This is the fixed tube of a water nozzle on an aimed barrel, so weight counts. All lengths run forward from its rear joint.

- Rear: a 190.9 mm spigot with an O-ring enters it by 16 mm. A clamping ring of 210.6 mm bore holds it, kept 15 mm from the joint by spacers; these leave 227 mm free inside them.
- Outside: a sleeve of 211 mm bore slides to shape the jet and must seal. Only from 136 to 290 mm does the sleeve cover the tube in every position.
- Front: a conical baffle grows from 64 mm across at 324 mm to 196 mm at 366 mm. The narrowest gap to it must measure about 4,300 mm².

The water bore upstream is 177.8 mm. Pressure is 16 bar, with foam solution. Ten a year.

Every surface that matters is round, so I turn the part from 6061 tube: light, and firm enough. The bore is 177.8 mm and the outside 210 mm. Apart from the lip, the thinnest wall is 9.5 mm, at the end of the rear recess, and carries 1.6 × 191 / 19 = 16 MPa.

At the rear a 191 mm recess, 16.5 mm deep, takes the spigot; its tapered mouth leads the O-ring in. A collar of 226 by 15 mm fits inside the spacers and behind the clamping ring.

Two 15 mm grooves for guide tape start at 139 and 271 mm, almost at the ends of the stretch that is always covered, so the sleeve is guided as widely as possible. The O-ring's groove lies between them, at 249 mm.

The tube ends at 359 mm, where the bore opens to 200 mm over the last 20 mm. That lip stands 7 mm from the baffle's cone, about 4,300 mm² round the ring. Sliding and sealing faces stay free of paint.

The model, in FreeCAD:

```python
"""Nozzle body."""

import FreeCAD as App
import Part
from FreeCAD import Vector

PLATE_19 = 19.05


def half_section(*points):
    """The face of a turned piece from (diameter, z) pairs."""
    corners = [Vector(d / 2, 0, z) for d, z in points]
    return Part.Face(Part.makePolygon(corners + corners[:1]))


def groove(rim, floor, start, width):
    """The four corners of a groove in a half section."""
    return (rim, start), (floor, start), (floor, start + width), (rim, start + width)


SEAL_W = 6.2
BARREL_END = 381
PILOT_D = 191
SPIGOT_L = 16
VANE_AT = BARREL_END + PLATE_19
VANE_L = 41
NOZZLE_AT, NOZZLE_END, NOZZLE_D, NOZZLE_BORE, COLLAR_D, COLLAR_L = VANE_AT + VANE_L, 800, 210, 177.8, 226, 15
BANDS, BAND_W, BAND_FLOOR, SLEEVE_SEAL, SLIDING_FLOOR = (580, 712), 15, 207.9, 690, 202.4  # the sliding O-ring is squeezed 14 %

end = NOZZLE_END - NOZZLE_AT
grooves = [(BANDS[0], BAND_FLOOR, BAND_W), (SLEEVE_SEAL, SLIDING_FLOOR, SEAL_W), (BANDS[1], BAND_FLOOR, BAND_W)]
section = half_section((NOZZLE_BORE, SPIGOT_L + 0.5), (PILOT_D, SPIGOT_L + 0.5), (PILOT_D, 3), (PILOT_D + 2, 0), (COLLAR_D, 0), (COLLAR_D, COLLAR_L), (NOZZLE_D, COLLAR_L),
                       *[p for at, floor, width in grooves for p in groove(NOZZLE_D, floor, at - NOZZLE_AT, width)],
                       (NOZZLE_D, end - 2), (NOZZLE_D - 2, end), (NOZZLE_D - 10, end), (NOZZLE_BORE, end - 20))
body = section.revolve(Vector(0, 0, 0), Vector(0, 0, 1), 360)

result = body
Part.show(result)
```
